When the lock of a reclining chair is released, a brake on each arm must slow the back's fall: it should drag on the arm's painted steel rail, 20.16 mm in diameter, with about 120 N over 129 mm of travel. The brake sits in a pocket of the slider that surrounds the rail, 12.4 mm long along the rail, with its floor 20 mm and its upper edge 5.5 mm below the rail's axis, and open at both sides of the slider, which is about 29 mm wide. It has to work in heat, frost and rain, and 200,000 are made a year.

A block of rubber squeezed between the pocket's floor and the rail needs no spring and no adjustment. EPDM stands sun and rain; 60 Shore A is the hardness chosen.

The block is 12 mm long, 18 mm wide and 14 mm high, so it enters from the side through the 14.5 mm opening and is pressed in under the rail. A hollow of 10 mm radius in its top leaves 11.5 mm of rubber under the rail, where there is only about 10 mm of room. The squeeze of 1.5 mm, some 13%, makes the drag. The rail lying in the hollow also keeps the pad from creeping out of the open sides.

The outline is the same all through, so the pad is cut from 12 mm sheet on a steel-rule die. The 120 N depends on the rubber's friction on paint, and is to be tested wet and dry.

CAD program (CadQuery, mm):

```python
"""Drag pad. Drawn free; the rail squeezes it, and lies in its hollow.

x runs along the rail. z = 0 is the pad's underside, on the pocket's floor, 20 below the rail's axis;
WINDOW_TOP and PAD_LOW are heights from that axis.
"""

import cadquery as cq

END_PLAY = 0.5
RAIL_D = 20
WINDOW_TOP = -5.5
PAD_L, PAD_W, PAD_H, PAD_SQUEEZE = 12, 18, 14, 1.5  # a rubber pad drags on each rail with about 120 N, so that a freed back sinks gently
PAD_LOW = WINDOW_TOP - END_PLAY - PAD_H

rail = (
    cq.Workplane("YZ")
    .center(0, PAD_SQUEEZE - PAD_LOW)
    .circle(RAIL_D / 2)
    .extrude(PAD_L)
)

pad = (
    cq.Workplane("YZ")
    .center(0, PAD_H / 2)
    .rect(PAD_W, PAD_H)
    .extrude(PAD_L)
    .edges("|X")
    .fillet(1)
    .cut(rail)
)

result = pad
```
